- A step in the reduction gearbox of a very light leaping robot: it takes drive from one gear and passes it to the next, at 1,810 rpm and about 0.3 N on the teeth.
- Runs on a fixed 1 mm carbon rod between walls at x = ±3.6 mm. A loose ring on the rod fills x = -3.45 to -1.95.
- Driven at half speed by a 12-tooth pinion, module 0.3, 20°, profile shifted outward 0.35 module, at x = -2.4 to -0.7, centre distance 5.4 mm.
- Drives a 27-tooth wheel, module 0.3, profile shifted inward 0.35 module, at x = 2.5 to 3.45, centre distance 5.4 mm, at a third of its speed.
- Room round the axis: 4.0 mm radius left of x = -0.7, 2.7 mm from there to the right wall.
- Greased, indoors, near water. Five a year.

The two ratios fix 24 teeth on the wheel and 9 on the pinion. Nine teeth at module 0.3 leave little material round a 1 mm rod, so the pinion's profile is shifted outward by 0.35 module. Its root is then 2.16 mm across and 0.55 mm of wall stays round the 1.05 mm bore. The wheel's profile is shifted inward to match its driver, so both centre distances stay at 5.4 mm.

The wheel is 0.9 mm thick and 7.6 mm across, 0.2 mm inside its room. The pinion runs on to x = 3.45, so it also serves as the hub toward the right wall. On the left the loose ring does that job, and the wheel's outer face stays flat.

It is printed in resin with the axis upright and the pinion on top. A hob would have no run-out where the pinion meets the wheel. The bore is drilled after printing and chamfered 0.15 mm at both ends.

CAD program (CadQuery, mm):

```python
"""Second gear. Its axis is z, which is the brief's x, with the same zero."""

from math import acos, cos, degrees, pi, radians, sin, tan
import cadquery as cq

WALL_IN = 3.6
PLAY = 0.05
END_PLAY = 0.15
LEAD_IN = 0.15
MESHES = [(0.3, 1, 16), (0.3, 12, 24), (0.3, 9, 27), (0.4, 10, 30), (0.5, 10, 36), (0.5, 10, 36)]
PRESSURE = 20
SHIFT, BACKLASH, STUB, DEDENDUM = 0.35, 0.25, 0.85, 1.25  # in modules: pinions are shifted out and stubbed, wheels shifted in
FINE_SHAFT = 1
GEAR_SHAFT = 1.5
INSIDE = WALL_IN - END_PLAY
FACES = [((-0.7, 0.7), (-2.4, -0.7)), ((-1.9, -1), (-1, INSIDE)), ((2.5, INSIDE), (0.8, 2.5)),
         ((0.9, 2.2), (-INSIDE, 0.9)), ((-3.3, -1.9), (-1.9, INSIDE)), ((-0.8, 0.8), None)]


def polar(r, angle):
    return (r * cos(radians(angle)), r * sin(radians(angle)))


RODS = [FINE_SHAFT, FINE_SHAFT, GEAR_SHAFT, GEAR_SHAFT, GEAR_SHAFT]
BORES = [d + PLAY for d in RODS]


def tooth_outline(z, m, teeth, shift):
    """Involute outline at height z, with a tooth on +x."""
    pitch, press = m * teeth / 2, radians(PRESSURE)
    base, root = pitch * cos(press), pitch + m * (shift - DEDENDUM)
    tip = pitch + m * (shift + (STUB if shift > 0 else 1))
    thick = (pi / 2 + 2 * shift * tan(press) - BACKLASH / 2) / teeth + tan(press) - press
    radii = [base + (tip - base) * share for share in (0, 0.15, 0.4, 0.7, 1)]
    halves = [degrees(thick - tan(acos(min(1, base / r))) + acos(min(1, base / r))) for r in radii]
    step = 360 / teeth

    outline = cq.Workplane("XY", origin=(0, 0, z)).moveTo(*polar(root, -halves[0]))
    for k in range(teeth):
        at = k * step
        rising = [polar(r, at - half) for r, half in zip(radii, halves)]
        falling = [polar(r, at + half) for r, half in zip(radii, halves)][::-1]
        outline = (
            outline.lineTo(*rising[0])
            .spline(rising[1:], includeCurrent=True)
            .threePointArc(polar(tip, at), falling[0])
            .spline(falling[1:], includeCurrent=True)
            .lineTo(*polar(root, at + halves[0]))
            .threePointArc(polar(root, at + step / 2), polar(root, at + step - halves[0]))
        )
    return outline.close()


k = 1

(wheel_from, wheel_to), (pinion_from, pinion_to) = FACES[k]
wheel = tooth_outline(wheel_from, MESHES[k][0], MESHES[k][2], -SHIFT).extrude(wheel_to - wheel_from)
pinion = tooth_outline(pinion_from, *MESHES[k + 1][:2], SHIFT).extrude(pinion_to - pinion_from)

gear = wheel.union(pinion).faces(">Z").workplane(origin=(0, 0, 0)).hole(BORES[k])
# The round edges of the bore
gear = gear.edges("%CIRCLE").edges(cq.selectors.RadiusNthSelector(0)).chamfer(LEAD_IN)

result = gear
```
